A three-jaw lathe chuck needs the jaw for its first slot, 2,000 a year. It must grip bars of 6 to 100 mm from outside and bores of 70 to 220 mm from inside.

Datum: chuck axis and front face, x along the slot, jaw set to a 40 mm bar. The slot is 28 mm wide with its floor at z −28, and runs from radius 38 to 125. Two ribs, 20 mm apart, fill z −7 to −16.

Below runs a spiral of 10 mm pitch: thread 5 mm thick, crest at z −23.04 with a 0.7 mm chamfer, floor at −28 with R1 roots. Its gaps are centred at x 57.17, 67.17 and so on, with flanks on arcs of about 53 to 95 mm radius, struck from 1.6 mm to the +y side.

Grip is 15 kN, 24 at worst. The jaw may stand 50 mm above the face and reach 180 mm radius when open. The other two jaws have their teeth offset, so a fitter must be able to tell this one apart.

One piece does both jobs: a nose for bars, and steps at 47.5 and 89 mm radius for bores. The nose is 7.5 mm wide with 30° bevels, so three of them close on a 4.3 mm bar. Cross grooves and serrations bite; reliefs and raised seats let work sit square on the steps.

The jaw is 27.96 mm wide. Its side grooves leave 0.04 mm of play on the ribs and a 16.5 mm web. That play lets it tip under load, so the nose is 0.035 mm tighter in front.

Nine teeth at 10 mm pitch start at x 27.17, so several bear at every diameter. Each is a crescent, 4.8 mm thick: its full flank, R50, is more curved than the innermost turn, and its hollow flank, R110, flatter than the outermost. It therefore bears near its middle anywhere on the spiral. The roots are R1.

16MnCr5 is milled from bar, case hardened for wear over a tough core, and ground. One dot underneath marks slot 1.

The model, in build123d:

```python
"""Jaw 1."""

from math import radians, sin, tan
from build123d import *

PLAY = 0.04  # of ground, bored and reamed fits
MARK_D, MARK_DEPTH, MARK_PITCH, MARK_AT = 3, 0.5, 5, 120  # one, two or three dots pair each jaw with its slot
JAWS = 3
BODY_R = 125
SLOT_W, SLOT_FLOOR = 28, -28
RIB_TOP = -7
RIB_BOTTOM = -16
PITCH = 10
THREAD_ROOT = 1
SPIRAL_R = 55.5
SPIRAL_START = 120
ARC = 30
SPIRAL_EYE = PITCH * ARC / 360 / (2 * sin(radians(ARC / 2)))  # the arcs' centres lie on this radius
NOSE_R, NOSE_W, NOSE_BEVEL = 20, 7.5, 30
NOSE_TAPER = 0.035  # the nose is ground tighter in front, and lies parallel once the grip tips the jaw in its guide
NOSE_GROOVE_W, NOSE_GROOVE_DEPTH, NOSE_GROOVE_PITCH, NOSE_GROOVES = 2, 1, 6.5, 8
JAW_W, JAW_TOP, JAW_END_R, JAW_CHAMFER = SLOT_W - PLAY, 36, 124, 0.8
STEPS = [(47.5, 20, 68.5), (89, 4, 109.5)]  # riser's radius, height of the seat below it, the seat's outer radius
SEAT_RISE, RELIEF_H, RELIEF_DEPTH = 0.5, 4, 2.5
SERRATION_W, SERRATION_DEPTH, SERRATION_PITCH, SERRATIONS = 1, 0.6, 2.8, 3
WEB_W, JAW_BOTTOM = 16.5, -22.7
GROOVE_ROOT = 1.5  # radius at the roots of the guide grooves, clear of the ribs
TOOTH_T, TOOTH_TIP, TEETH = 4.8, SLOT_FLOOR + THREAD_ROOT, 9
TOOTH_FULL_R, TOOTH_HOLLOW_R = 50, 110  # clear the innermost and the outermost turn
FIRST_TOOTH = SPIRAL_R - PITCH * (SPIRAL_START / 360 + 2.5)  # of jaw 1
UP = (Align.CENTER, Align.CENTER, Align.MIN)


def turned(outline):
    """The solid of an (r, z) outline about z; a third number is the corner's radius."""
    with BuildPart() as part:
        with BuildSketch(Plane.XZ) as sketch:
            Polygon(*[corner[:2] for corner in outline], align=None)
            for r, z, radius in (corner for corner in outline if len(corner) > 2):
                fillet(sketch.vertices().sort_by_distance((r, z))[0], radius)
        revolve(axis=Axis.Z)
    return part.part


SHOULDER_X = NOSE_R + (JAW_W - NOSE_W) / 2 * tan(radians(NOSE_BEVEL))
GROOVE_TOP, GROOVE_BOTTOM = RIB_TOP + PLAY / 2, RIB_BOTTOM - PLAY / 2
NOSE_PLANE = Plane((NOSE_R, 0, JAW_TOP), z_dir=(JAW_BOTTOM - JAW_TOP, 0, -NOSE_TAPER))
NOSE_LEVELS = [JAW_TOP - (k + 1) * NOSE_GROOVE_PITCH for k in range(NOSE_GROOVES)]


def serration_levels(seat):
    return [seat + RELIEF_H + (k + 1) * SERRATION_PITCH - SERRATION_W for k in range(SERRATIONS)]


def tooth_places(number):
    """Each jaw's teeth lie a third of a pitch further out than those of the jaw before."""
    return [FIRST_TOOTH + PITCH * (k + (number - 1) / JAWS) for k in range(TEETH)]


def jaw_marks(number):
    return [(MARK_AT, (k - (number - 1) / 2) * MARK_PITCH) for k in range(number)]


number = 1

outline, top = [(0, JAW_BOTTOM), (0, JAW_TOP)], JAW_TOP
for riser, seat, seat_r in STEPS:
    outline += [(riser - JAW_CHAMFER, top), (riser, top - JAW_CHAMFER)]
    for z in reversed(serration_levels(seat)):
        outline += [(riser, z + SERRATION_W), (riser - SERRATION_DEPTH, z + SERRATION_W), (riser - SERRATION_DEPTH, z), (riser, z)]
    top = seat - SEAT_RISE
    outline += [(riser, seat + RELIEF_H), (riser - RELIEF_DEPTH, seat + RELIEF_H), (riser - RELIEF_DEPTH, seat), (seat_r, seat), (seat_r, top)]
outline += [(JAW_END_R - JAW_CHAMFER, top), (JAW_END_R, top - JAW_CHAMFER), (JAW_END_R, JAW_BOTTOM)]
with BuildPart() as jaw:
    # Serrated steps, with a relief and a raised seat at each root
    add(turned(outline), rotation=(0, 0, 180))
    # Crescent teeth
    for x in tooth_places(number):
        with BuildSketch(Plane.XY.offset(TOOTH_TIP)):
            with Locations((x + TOOTH_T / 2 - TOOTH_FULL_R, SPIRAL_EYE)):
                Circle(TOOTH_FULL_R)
            with Locations((x - TOOTH_T / 2 - TOOTH_HOLLOW_R, SPIRAL_EYE)):
                Circle(TOOTH_HOLLOW_R, mode=Mode.SUBTRACT)
        extrude(amount=JAW_BOTTOM - TOOTH_TIP)
    # Sides and pointed nose
    with BuildSketch():
        half = [(NOSE_R, NOSE_W / 2), (SHOULDER_X, JAW_W / 2), (BODY_R, JAW_W / 2)]
        Polygon(*[(x, -y) for x, y in half], *reversed(half), align=None)
    extrude(amount=JAW_TOP, both=True, mode=Mode.INTERSECT)
    # Round roots of the teeth
    flanks = jaw.edges().filter_by(GeomType.CIRCLE).filter_by(lambda edge: round(edge.radius) in (TOOTH_FULL_R, TOOTH_HOLLOW_R))
    fillet(flanks.group_by(Axis.Z)[1], THREAD_ROOT)
    split(bisect_by=NOSE_PLANE, keep=Keep.BOTTOM)
    # Cross grooves in the nose
    with Locations(*[(NOSE_R, 0, z) for z in NOSE_LEVELS]):
        Box(2 * NOSE_GROOVE_DEPTH, JAW_W, NOSE_GROOVE_W, mode=Mode.SUBTRACT)
    # Guide grooves
    with BuildSketch(Plane.YZ), Locations((0, (GROOVE_TOP + GROOVE_BOTTOM) / 2)), GridLocations(WEB_W + JAW_W, 0, 2, 1):
        RectangleRounded(JAW_W, GROOVE_TOP - GROOVE_BOTTOM, GROOVE_ROOT)
    extrude(amount=BODY_R, mode=Mode.SUBTRACT)
    with Locations((0, 0, JAW_BOTTOM)), Locations(*jaw_marks(number)):
        Cylinder(MARK_D / 2, MARK_DEPTH, align=UP, mode=Mode.SUBTRACT)

result = jaw.part
```
